- Closes the rear end of a crawler's welded side frame against mud and water.
- The frame's end is three steel tubes stacked without gaps, all centred on one upright plane. From the bottom: 70 high x 50 wide, 70 x 40, and 60 x 40, each with a 4 mm wall.
- All three are cut off in one plane that leans 15 degrees forward from the vertical.
- The part is welded to all three tubes, whose other ends carry plates too. Gas must get out of each tube during welding, and water must not collect in it later.
- It carries no load of its own.
- Outdoor use, painted after welding; 600 a year.

One plate can close all three tubes, so I cut it from 4 mm S235, the same thickness as the tube walls. The laser gives the stepped outline and the holes in one go, and tumbling takes off the burr.

The stack is 200 mm high, but along the 15 degree cut it measures 200 / cos 15 = 207, so that is the plate's height. It is 50 wide over the lowest tube, up to 72.5 mm, then tapers within 6 mm to the 40 of the upper two. Its edges are flush with the tubes, and its top and bottom corners have a radius of 6.

Each tube needs a vent of its own. I put a 6 mm hole into each, centred 10 mm above the tube's lower edge. It clears the 4 mm floor by about 3 mm, low enough to drain nearly everything.

The part in FreeCAD (millimetres):

```python
"""Rear plate."""

import math
import FreeCAD as App
import Part
from FreeCAD import Vector


INSIDE = 14
LUG = 40
WHEEL_D = 180
ROLLER_Z = WHEEL_D / 2 + INSIDE + LUG
HOUSING_FLAT = 31
BEAM = (70, 50, 4)
RAIL = (60, 40, 4)
FILLER = (70, 40, 4)
CAP, VENT = 4, 6
BEAM_LOW = ROLLER_Z + HOUSING_FLAT
BEAM_TOP = BEAM_LOW + BEAM[0]
RAIL_LOW = BEAM_TOP + FILLER[0]
RAIL_TOP = RAIL_LOW + RAIL[0]
REAR_RAKE = 15


def plate(corners, thickness, holes=()):
    points = [Vector(x, y, 0) for x, y, radius in corners]
    piece = Part.Face(Part.makePolygon(points + points[:1])).extrude(Vector(0, 0, thickness))
    for x, y, radius in corners:
        middle = Vector(x, y, thickness / 2)
        piece = piece.makeFillet(radius, [e for e in piece.Edges if e.CenterOfMass.distanceToPoint(middle) < 1e-4])
    for x, y, diameter in holes:
        piece = piece.cut(Part.makeCylinder(diameter / 2, thickness + 2, Vector(x, y, -1)))
    return piece


height = (RAIL_TOP - BEAM_LOW) / math.cos(math.radians(REAR_RAKE))

step, wide, slim = BEAM[0] * height / (RAIL_TOP - BEAM_LOW), BEAM[1] / 2, RAIL[1] / 2
corners = [(-wide, 0, 6), (wide, 0, 6), (wide, step, 3), (slim, step + 6, 3), (slim, height, 6), (-slim, height, 6), (-slim, step + 6, 3), (-wide, step, 3)]
floors = (0, BEAM_TOP - BEAM_LOW, RAIL_LOW - BEAM_LOW)

result = plate(corners, CAP, [(0, 10 + floor * height / (RAIL_TOP - BEAM_LOW), VENT) for floor in floors])
Part.show(result)
```
